Needed: the load-bearing body of a small carriage that straddles a 9 x 6.5 mm rail on two endless rows of 2 mm balls. 100,000 a year. Datum: the rail's mid-plane and the bed.

- Loaded balls: centres 4.85 mm out, 4.5 mm up, touching at 45 degrees. They return unloaded through the body. The end caps turn them onto a line 3.2 mm from the loaded one, sloping up to 15 degrees either way.
- Table: on top, 10 mm up; four M3 threads, 15 mm across by 10 along, 3 mm deep. It also locates on the side; width 20 mm.
- Bed shoulder beside the rail: 1.5 mm high.
- Each end cap: two M1.6 screws, 5.2 mm out and 8.2 up, entering 1.9 mm; two 1.3 mm pegs, 1.2 long, 8 mm out and 8.6 up, a press fit.
- Load at the table: 2,550 N down, up or sideways.
- Mass below 15 g.

A U section with grooves inside can be drawn, so the body is cut from a profile, drilled, tapped, carburised round the raceways and ground. 20MnCr5 gives a hard case there and leaves the threads soft.

At 18.5 mm long it holds about nine balls a side and weighs 13 g. The raceways fall away by 0.02 mm over their last 2 mm, so balls take up load by degrees.

The M3 holes need 4.5 mm of depth for the tap and end 5.5 mm up. A level 2.3 mm return bore would break into them, so its line slopes down by 12 degrees and passes 0.5 mm below.

The web over the rail is 2.9 mm thick. Pushed sideways at the table face with 2,550 N it sees about 750 MPa, its worst case and slightly above the yield of the hardened core, about 700 MPa. On top, a band sunk by 0.3 mm leaves two strips to grind. Peg holes of 1.25 mm give the press fit. Sideways at the table face, the raceways are estimated to dent from about 1.2 kN, less than half of the 2,550 N asked, so the body as drawn misses that load. It needs 20 balls a side and a length of 41 mm, which also brings the web down to about 340 MPa. It would then weigh about 30 g. Within 15 g this section can be about 21 mm long, with ten balls a side, and would dent from about 1.3 kN, so no length meets both needs. The lead engineer must choose before it is made: 41 mm and about 30 g, or this body and a sideways load below 1.2 kN.

The model, in CadQuery:

```python
"""Carriage body."""

from math import cos, radians, sin, sqrt, tan
import cadquery as cq

edge = 0.3  # chamfer on the body's long edges
mouth = 0.2  # what the chamfer adds to a tapped hole's diameter
ball_d = 2
ball_x, ball_z = 4.85, 4.5  # centres of the loaded balls
play = 0.004  # the carriage's, up and down; set by the grade of ball
arch_r, contact_angle = 0.52 * ball_d, 45  # Gothic arch
run_in_l, run_in_depth = 2, 0.02  # the body's raceways fall away toward both ends, so that a ball takes up its load by degrees
bore_d = 2.3
turn_r = 1.6
turn_tilt = 12  # the circuit slopes down, so that the return bore passes under the M3 threads
turn_dx, turn_dz = turn_r * cos(radians(turn_tilt)), turn_r * sin(radians(turn_tilt))
turn_x, turn_z = ball_x + turn_dx, ball_z - turn_dz
return_x, return_z = turn_x + turn_dx, turn_z - turn_dz
body_w, body_l, top_z, under_z = 20, 18.5, 10, 2
mount_d, mount_pitch, mount_depth, mount_across, mount_along = 3, 0.5, 3, 15, 10
mount_tap_depth = mount_depth + 1.5 * mount_pitch  # the full thread and the tap's lead
mount_hole_depth = mount_tap_depth + 1.5 * mount_pitch
band_w, band_depth = 10, 0.3  # unground, between the mounting strips
leg_x, roof_z, roof_r = 5, 6.8, 0.5  # channel over the rail
datum_z, datum_depth = 6, 0.2  # vee line that marks the datum side
entry_d = 2.5  # countersinks where the balls enter and leave the body
screw_d = 1.6
screw_pitch = 0.35
screw_x, screw_z = 5.2, 8.2
screw_tap_depth, screw_hole_depth, drill_angle = 2.6, 3.2, 140
peg_x = 8
peg_z = 8.6
peg_hole_d, peg_hole_depth = 1.25, 1.5
SIDES = (1, -1)
screw_places = [(side * screw_x, screw_z) for side in SIDES]
peg_places = [(side * peg_x, peg_z) for side in SIDES]
ball_lines = [(side * ball_x, ball_z) for side in SIDES]
return_lines = [(side * return_x, return_z) for side in SIDES]


def raceway(y):
    """The outline of the room inside the Gothic arch at +x, drawn across the body at y."""
    shift = arch_r - ball_d / 2 - play * sin(radians(contact_angle)) / 4
    dx, dz = shift * cos(radians(contact_angle)), shift * sin(radians(contact_angle))
    x = ball_x - dx
    half_w, half_h = sqrt(arch_r**2 - dz**2), arch_r - dz
    return (
        cq.Workplane("XZ", origin=(0, y, 0))
        .moveTo(x - half_w, ball_z)
        .threePointArc((x, ball_z + half_h), (x + half_w, ball_z))
        .threePointArc((x, ball_z - half_h), (x - half_w, ball_z))
        .close()
    )


def tapped_hole(d, pitch, thread_depth, depth, point=0):
    """A blind tapped hole down from the origin, with its chamfer. point: the drill's angle, if it has one."""
    core_r, lead_in = (d - pitch) / 2, mouth / 2
    tip = core_r / tan(radians(point / 2)) if point else 0
    return (
        cq.Workplane("XZ")
        .polyline([(0, 0), (0, -depth - tip), (core_r, -depth), (core_r, -thread_depth), (d / 2, -thread_depth),
                   (d / 2, -lead_in), (d / 2 + lead_in, 0)])
        .close()
        .revolve(360, (0, 0, 0), (0, 1, 0))
    )


def run_ins():
    """What is ground off both raceways at the front end face."""
    arch = cq.Face.makeFromWires(raceway(-body_l / 2 + run_in_l).val())
    relief = cq.Solid.extrudeLinear(arch, cq.Vector(2 * run_in_depth, -2 * run_in_l, 0))
    return cq.Workplane(obj=relief).mirror("YZ", union=True)


mount = tapped_hole(mount_d, mount_pitch, mount_depth, mount_hole_depth).val()
end_thread = tapped_hole(screw_d, screw_pitch, screw_tap_depth, screw_hole_depth, drill_angle).val()
entry = cq.Solid.makeCone(entry_d / 2, 0, entry_d / 2, cq.Vector(0, 0, 0), cq.Vector(0, 0, -1))

# body with its channel, raceways and return bores
back = cq.Workplane("XZ", origin=(0, body_l / 2, 0))
channel = cq.Workplane("XY").box(2 * leg_x, body_l, 2 * roof_z).edges("|Y").fillet(roof_r)
band = (
    back.polyline([(-band_w / 2, top_z - band_depth), (band_w / 2, top_z - band_depth),
                   (band_w / 2 + 2 * band_depth, top_z + band_depth),
                   (-band_w / 2 - 2 * band_depth, top_z + band_depth)])
    .close()
    .extrude(body_l)
)
datum = back.moveTo(body_w / 2 + datum_depth, datum_z).polygon(4, 4 * datum_depth).extrude(body_l)
body = (
    cq.Workplane("XY")
    .box(body_w, body_l, top_z - under_z, centered=(True, True, False))
    .translate((0, 0, under_z))
    .edges("|Y")
    .chamfer(edge)
    .cut(channel)
    .cut(raceway(body_l / 2).extrude(body_l).mirror("YZ", union=True))
    .cut(band)
    .cut(datum)
    .cut(back.pushPoints(return_lines).circle(bore_d / 2).extrude(body_l))
)

# mounting threads
body = body.cut(
    cq.Workplane("XY", origin=(0, 0, top_z))
    .rarray(mount_across, mount_along, 2, 2)
    .eachpoint(lambda loc: mount.moved(loc), True)
)

# both ends
front = cq.Workplane("XZ", origin=(0, -body_l / 2, 0))
end_cuts = [
    run_ins(),
    front.pushPoints(screw_places).eachpoint(lambda loc: end_thread.moved(loc), True),
    front.pushPoints(peg_places).circle(peg_hole_d / 2).extrude(-peg_hole_depth),
    front.pushPoints(ball_lines + return_lines).eachpoint(lambda loc: entry.moved(loc), True),
]
for turn in (0, 180):
    for tool in end_cuts:
        body = body.cut(tool.rotate((0, 0, 0), (0, 0, 1), turn))

result = body
```
